A drone's front arm swings 56° either way from mid-fold. Your part turns with the arm, slides along the hinge pin and holds the arm on both stops with about 0.3 N m. It should also draw it home over the last 20°.

Datum: the hinge axis, z up from the fixed follower's underside, 0° at mid-fold. The follower has two lobes with tips at z = 2.3, flat for 5° each side: one at 0°, radii 3.4 to 4.2 mm; one at 180°, radii 2.45 to 3.15 mm. A spring of 6 mm outside diameter gives 88 N when its lower end is at z = 3.48 on the stops, and gains 64 N per mm. The pin is 3 mm thick. The arm's bore narrows from 8.68 mm to 8.54 mm at its roof, z = 7.3. From z = 4.27 up it has three dogs, 2.54 mm wide, at 0°, 130° and 230°, reaching in to radius 3.4. Greased; 100,000 a year.

Steel lobes slide on this part under spring load at each fold, so it is hardened 420 stainless steel. Metal injection moulding forms the ramps directly.

It is a cup 8.45 mm across and 3.8 mm high. The spring sits in a 6.3 mm bore on a 0.8 mm floor, and a 3.08 mm hole runs on the pin. Three notches 2.6 mm wide go down to the floor and take the arm's dogs, so the cup slides without turning.

Below, each lobe has its own track with a land 1.02 mm high and a ramp at both ends. Near a stop the ramp rises 0.63 mm in 10°: 88 N x 0.63 / 0.175 rad = 0.32 N m. From 22° to 4° short of the stop a gentler ramp draws the arm home. The steep part runs 6° past each stop, so play in the joint does not use up the hold.

On the land the cup's top reaches z = 7.12, still 0.18 mm under the roof.

The part in CadQuery (millimetres):

```python
"""Front cam cup."""

import math
import cadquery as cq

FRONT_FOLD = 112
FRONT_CUP_D = 8.45
CUP_H = 3.8
CUP_BORE = 6.3
CUP_FLOOR = 0.8
PIN_D = 3
CAM_TRACKS = {0: (3.4, 4.2), 180: (2.45, 3.15)}  # each of the two lobes has a track of its own, between these radii
CAM_LOBE = [(5, 1.1), (9, 0.85), (16, 0)]  # (degrees from its middle, height)
CAM_RAMP = [(-6, 0), (4, 0.63), (22, 1.02)]  # (degrees short of a stop, height); it runs on past the stop by more than all the play
CUP_NOTCHES = (0, 130, 230)
NOTCH_WIDTH = 2.6
GATE_FLAT = 0.2  # on the rims of cups and followers; it keeps the gate's scar off the bore that they run in


def tan(degrees):
    return math.tan(math.radians(degrees))


def polar(radius, degrees):
    return radius * math.cos(math.radians(degrees)), radius * math.sin(math.radians(degrees))


def cam_lobes(rows, base):
    """A lobe on each track: its half profile (degrees from its middle, z) is run along the radii, so that it bears on a line."""
    rows = [(-a, z) for a, z in rows[::-1] if a] + rows
    sections = [
        cq.Wire.makePolygon([cq.Vector(*polar(r, a), h) for r, h in ((1, base), (7, base), (7, z), (1, z))], close=True)
        for a, z in rows
    ]
    fan = cq.Workplane(obj=cq.Solid.makeLoft(sections, True))
    return [
        cq.Workplane("XY", origin=(0, 0, -3))
        .circle(outer)
        .circle(inner)
        .extrude(6)
        .intersect(fan)
        .rotate((0, 0, 0), (0, 0, 1), turn)
        for turn, (inner, outer) in CAM_TRACKS.items()
    ]


def cam_cup(fold, diameter):
    """z = 0 is its underside, where a land with a ramp at each end spans the fold, about +x."""
    reach = fold / 2 - CAM_LOBE[0][0]
    radius = diameter / 2
    pin_radius = (PIN_D + 0.08) / 2
    cup = (
        cq.Workplane("XZ")
        .polyline([
            (pin_radius, 0),
            (radius, 0),
            (radius, CUP_H - 0.25),
            (radius - 0.25, CUP_H),
            (CUP_BORE / 2 + (CUP_H - CUP_FLOOR) * tan(0.6), CUP_H),
            (CUP_BORE / 2, CUP_FLOOR),
            (pin_radius, CUP_FLOOR),
        ])
        .close()
        .revolve(360, (0, 0, 0), (0, 1, 0))
    )
    for lobe in cam_lobes([(0, -CAM_RAMP[-1][1])] + [(reach - short, -height) for short, height in CAM_RAMP[::-1]], 0.3):
        cup = cup.union(lobe)
    gate_flat = (
        cq.Workplane("XY")
        .box(4, diameter, CUP_H + 4, centered=(True, False, False))
        .translate((0, radius - GATE_FLAT, -2))
    )
    return cup.cut(gate_flat)


cup = cam_cup(FRONT_FOLD, FRONT_CUP_D)
notch = (
    cq.Workplane("XY")
    .box(4, NOTCH_WIDTH, CUP_H - CUP_FLOOR, centered=(False, True, False))
    .translate((2, 0, CUP_FLOOR))
)
for a in CUP_NOTCHES:
    cup = cup.cut(notch.rotate((0, 0, 0), (0, 0, 1), a))

result = cup
```
